The rear of a robot joint needs a removable cover over its electronics, 1,500 a year, tight against dust and splashes. The housing is about 100 mm across with a 91 mm bore, and ends in a face that slants by 27.5° and crosses the axis 94 mm above the housing's nose; a foam gasket 3 mm thick and 2.2 mm wide lies on that face and should be squeezed by a quarter. Three slim M2.5 posts that also carry the circuit boards end 130.1 mm above the nose, on a 46 mm circle, one of them where the face is lowest, and must not be bent when the cover is knocked from the side, while a rounded-square trim plate, 71.6 mm across and 4.4 mm thick, will later be stuck on with adhesive film to hide the screws and seal their wells.

A closed, smooth shell in this number suits injection moulding, and ABS is tough enough for knocks. I part the mould at the slanted rim, so no line crosses the visible side. The wall is 2.4 mm.

The three screws pull the cap down through wells with 2 mm floors that stand on the posts. The rim carries a 0.9 mm skirt outside the gasket. It stops 0.6 mm short of the housing, so the posts, not the rim, set the foam's 2.25 mm.

Posts alone would take any side knock on their thin studs. Six ribs therefore reach 5 mm past the slanted face into the housing's bore, with 0.1 mm of play, and pass the knock to the casting. Their tips taper, to find the bore. To leave the mould, the ribs run up to the roof, and their draft thickens them all the way. From 1.6 mm, with 0.55° a side, they would grow to as much as 3 mm, more than the wall they stand on, and sink marks would show on the visible side. So they start at 0.8 mm with 0.25° a side, for which the mould is polished lengthwise, and end at 1.4 mm at most, 60% of the wall. Being 6.5 mm deep, they are as strong in bending as ribs of 1.6 mm that are 4.5 mm deep (0.8 × 6.5² = 34 against 1.6 × 4.5² = 32).

The end stands at 142 mm. That leaves depth for the trim plate's 4.4 mm recess and for the screw heads below it.

CAD program (build123d, mm):

```python
"""Large cap."""

import math
from types import SimpleNamespace
from build123d import *

LARGE = SimpleNamespace(
    name="Large", port_z=62, port_x=61, port_d=95, blend=8, land_d=93, spigot_d=82, seam_screws=24,
    barrel=[(48, 0), (49.6, 25), (50, 52), (49.3, 100), (48.2, 142)], room_r=45.5, top=142, slant_z=94, slant=27.5, insert_half=36, post=28,
    # size 20 hat gear, 68 mm frameless motor and 62 mm brake
    gear_d=90, gear_pcd=84, gear_screws=12, gear_screw=35, gear_z=6, seat_z=27, spline_d=70, spline_pcd=62, spline_screws=16, pitch_d=50.8, tooth=9, cam_d=35.56,
    relief=0, gear_ring=(69, 1.5), spline_ring=(54, 1), case_d=74, stator_d=68, rotor_d=42, stack=18, stack_end=53, brake_d=62)
SMALL = SimpleNamespace(
    name="Small", port_z=54.2, port_x=59, port_d=81, blend=5, land_d=79, spigot_d=68, seam_screws=16,
    barrel=[(41, 0), (42.2, 22), (42.5, 46), (41.9, 90), (40.4, 148)], room_r=38.3, top=132, slant_z=84, slant=28, insert_half=31, post=18,
    # size 14 hat gear, 50 mm frameless motor and 54 mm brake
    gear_d=70, gear_pcd=64, gear_screws=8, gear_screw=30, gear_z=4.5, seat_z=21, spline_d=50, spline_pcd=44, spline_screws=8, pitch_d=35.6, tooth=7, cam_d=25.07,
    relief=2.6, gear_ring=(52, 1.5), spline_ring=(36.6, 0.6), case_d=56, stator_d=50, rotor_d=33, stack=13, stack_end=51.5, brake_d=54)
BRAKE_END = 78
POST_PCD = 46
POSTS_AT = 60
ENCODER_PLATE, LOW_POST, MID_POST, BOARD = 1.9, 12, 7, 1.6  # 14 gauge sheet
ENCODER_BOARD_Z = BRAKE_END + ENCODER_PLATE + LOW_POST
DRIVE_BOARD_Z = ENCODER_BOARD_Z + BOARD + MID_POST
DRIVE_BOARD_TOP = DRIVE_BOARD_Z + BOARD
CAP_WALL, CAP_EDGE, CAP_STEP, CAP_FULLNESS, CAP_GAP = 2.4, 6, 0.5, 2.3, 0.6
RIBS, RIBS_AT, RIB_THICK, RIB_DEPTH, RIB_REACH, RIB_PLAY = 6, 45, 0.8, 6.5, 5, 0.1  # their ends stand in the housing's bore, which takes a knock from the side; thin at the foot, so that draft brings them to 60% of the wall at most
GASKET_SEAT = 2.25
SKIRT = 0.9
RECESS = 4.4
INSERT_FULLNESS = 2.8
WELL_D, WELL_FLOOR = 6.8, 2
BUTTON_CAP_TOP = 148
KEYPAD_D = 40
BUTTON_BOARD_Z = DRIVE_BOARD_TOP + LARGE.post
CONTACT_D = 8
WRIST_PAD = SimpleNamespace(r=43.45, steps=[(4, 204), (84, 264), (98, 320)], z1=116, contact=(195, 104), stand_off=1.85, contact_length=7)
END_PAD = SimpleNamespace(r=35, contact=(16, 240), stand_off=RECESS, contact_length=7)  # its contact by radius and angle
CLEARANCE = {2: 2.4, 2.5: 2.9, 3: 3.4, 4: 4.5, 6: 6.6, 8: 9}


def polar(r, angle, z=0):
    return Vector(r * math.cos(math.radians(angle)), r * math.sin(math.radians(angle)), z)


def spaced(count, start=None):
    """Even angles, half a step off +x unless the first is given."""
    return [(180 / count if start is None else start) + k * 360 / count for k in range(count)]


def bolt_circle(d, count, start=None):
    return [tuple(polar(d / 2, a))[:2] for a in spaced(count, start)]


def chamfered(corners):
    """Corners (r, z), or (r, z, chamfer), as plain points."""
    points = []
    for k, (r, z, *size) in enumerate(corners):
        if not size:
            points.append((r, z))
            continue
        for other in (corners[k - 1], corners[(k + 1) % len(corners)]):
            far = math.dist((r, z), other[:2])
            points.append((r + (other[0] - r) * size[0] / far, z + (other[1] - z) * size[0] / far))
    return points


def turn(corners, mode=Mode.ADD, at=Location()):
    """Revolves a half section (r, z) about the z axis of at."""
    section = Face(Wire.make_polygon([(r, 0, z) for r, z in chamfered(corners)]))
    add(Solid.revolve(section, 360, Axis.Z).moved(at), mode=mode)


def rod(d, z0, z1):
    return Solid.make_cylinder(d / 2, abs(z1 - z0), Plane.XY.offset(min(z0, z1)))


def radial_mouths(r, z, angles, at=Location()):
    return [at * Plane(polar(r, a, z), x_dir=(0, 0, 1), z_dir=polar(1, a)).location for a in angles]


def drill(where, d, depth, above=1):
    add([rod(d, -depth, above).moved(mouth) for mouth in where], mode=Mode.SUBTRACT)


def squircle(half, fullness, z):
    """A rounded square: fullness 2 is a circle."""
    reach = lambda a: half / (abs(math.cos(a)) ** fullness + abs(math.sin(a)) ** fullness) ** (1 / fullness)
    return Wire(Edge.make_spline([polar(reach(math.radians(a)), a, z) for a in spaced(32, 0)], periodic=True, parameters=list(range(33))))


def lofted(rows, ruled=False):
    """Through rounded squares (z, half width, fullness)."""
    return Solid.make_loft([squircle(half, fullness, z) for z, half, fullness in rows], ruled)


def outline(points):
    return Edge.make_spline([(r, 0, z) for r, z in points])


def radius_at(points, z):
    curve = outline(points)
    return min((curve @ (k / 400) for k in range(401)), key=lambda p: abs(p.Z - z)).X


def one(builder):
    return builder.part.solid()


def slant_plane(m, lift=0):
    return Plane((0, 0, m.slant_z), x_dir=polar(1, 0).rotate(Axis.Y, -m.slant), z_dir=Vector(0, 0, 1).rotate(Axis.Y, -m.slant)).offset(lift)


def slant_height(m, r, angle):
    return m.slant_z + polar(r, angle).X * math.tan(math.radians(m.slant))


ROUND_FROM, ROUND_TO = math.radians(4), math.radians(84)  # slopes at which a cap's rounded edge starts and ends


def cap_body(m, top, wall=0, start=52):
    """Round where it meets the housing, a little square at its end; a fine step runs round below the rounded edge."""
    rows, edge = [], CAP_EDGE - wall
    for k in range(6):
        z = start + (top - CAP_EDGE - start) * k / 5
        fullness = 2 + (CAP_FULLNESS - 2) * (k / 5) ** 4
        rows.append((z, radius_at(m.barrel, z) / 2 ** (0.45 - 0.9 / fullness) - wall, fullness))
    z, half, fullness = rows[-1]
    rounding = [(z + edge * (math.sin(a) - math.sin(ROUND_FROM)) / (math.sin(ROUND_TO) - math.sin(ROUND_FROM)), half - CAP_STEP - edge * (math.cos(ROUND_FROM) - math.cos(a)), fullness)
                for a in (ROUND_FROM + (ROUND_TO - ROUND_FROM) * k / 4 for k in range(5))]
    return lofted(rows).fuse(lofted(rounding))


def recess(m, top, grow=0, deeper=0):
    """The pocket for a cap's trim plate."""
    half = m.insert_half + grow
    return lofted([(top - RECESS - deeper, half - 0.15, INSERT_FULLNESS), (top + 1, half + 0.05, INSERT_FULLNESS)], ruled=True)


def cone(d0, d1, z0, z1, x=0, y=0):
    return Solid.make_cone(d0 / 2, d1 / 2, z1 - z0, Plane((x, y, z0)))


POSTS = bolt_circle(POST_PCD, 3, POSTS_AT)


def contact_place(pad, r=None):
    """On a pad's inner face, or at the radius r under it; z looks outward."""
    angle, z = pad.contact
    return radial_mouths(r or pad.r, z, [angle])[0]


def end_contact_place(z=SMALL.top):
    return Location(polar(*END_PAD.contact, z))


def cap_rib(m, top, angle):
    """A drafted blade from its foot up to the cap's end, and the end of it that stands in the housing's bore."""
    foot, r = slant_height(m, m.room_r, angle) - RIB_REACH, m.room_r - RIB_PLAY
    section = lambda z, grow: Wire.make_polygon([(x, side * (RIB_THICK / 2 + grow), z) for x, side in ((r - RIB_DEPTH - grow, -1), (r + 8, -1), (r + 8, 1), (r - RIB_DEPTH - grow, 1))])
    blade = Solid.make_loft([section(foot, 0), section(top, (top - foot) * math.tan(math.radians(0.25)))], ruled=True).rotate(Axis.Z, angle)
    with BuildPart() as end:
        add(blade)
        turn([(0, foot), (r - 0.8, foot), (r - 0.05, foot + 1.5), (r, foot + RIB_REACH + 6), (0, foot + RIB_REACH + 6)], Mode.INTERSECT)
    return blade, one(end)


def cap_ribs(m, top):
    return list(zip(*(cap_rib(m, top, angle) for angle in spaced(RIBS, RIBS_AT))))


def cap_room(m, top, post_top):
    """The inside of a cap with the gasket's rebate, less the floor of the recess, the three screw wells and the ribs."""
    wells = [cone(WELL_D + 3, WELL_D + 3.5, post_top, top, x, y) for x, y in POSTS]
    rebate = cap_body(m, top, SKIRT, 51).split(slant_plane(m, GASKET_SEAT), Keep.BOTTOM)
    return cap_body(m, top, CAP_WALL, 50).cut(recess(m, top, CAP_WALL, CAP_WALL), *wells, *cap_ribs(m, top)[0]).fuse(rebate)


def cap_hollows(m, top, post_top, window=0):
    """What is sunk into a cap's end: the recess, the wells, their screw holes, and a window for the keys."""
    seat = post_top + WELL_FLOOR
    hollows = [recess(m, top)]
    for x, y in POSTS:
        hollows += [cone(WELL_D - 0.3, WELL_D, seat, top - RECESS + 1, x, y), rod(CLEARANCE[2.5], post_top, seat + 1).translate((x, y, 0))]
    return hollows + ([cone(window - 0.2, window, top - RECESS - CAP_WALL, top - RECESS + 1)] if window else [])


def cap(m, top, post_top, window=0):
    with BuildPart() as shell:
        add(cap_body(m, top))
        add(cap_room(m, top, post_top), mode=Mode.SUBTRACT)
        add(cap_hollows(m, top, post_top, window), mode=Mode.SUBTRACT)
        split(bisect_by=slant_plane(m, CAP_GAP), keep=Keep.TOP)
        add(cap_ribs(m, top)[1])
        if m is SMALL:
            drill([contact_place(WRIST_PAD)], CONTACT_D, WRIST_PAD.contact_length)
        if m is SMALL and not window:
            drill([end_contact_place(top - RECESS)], CONTACT_D, CAP_WALL)
    return one(shell)


CAPS = {"Large": (LARGE, LARGE.top, DRIVE_BOARD_TOP + LARGE.post), "Small": (SMALL, SMALL.top, DRIVE_BOARD_TOP + SMALL.post),
        "Button": (SMALL, BUTTON_CAP_TOP, BUTTON_BOARD_Z + BOARD + MID_POST, KEYPAD_D - 6)}

result = cap(*CAPS['Large'])
```
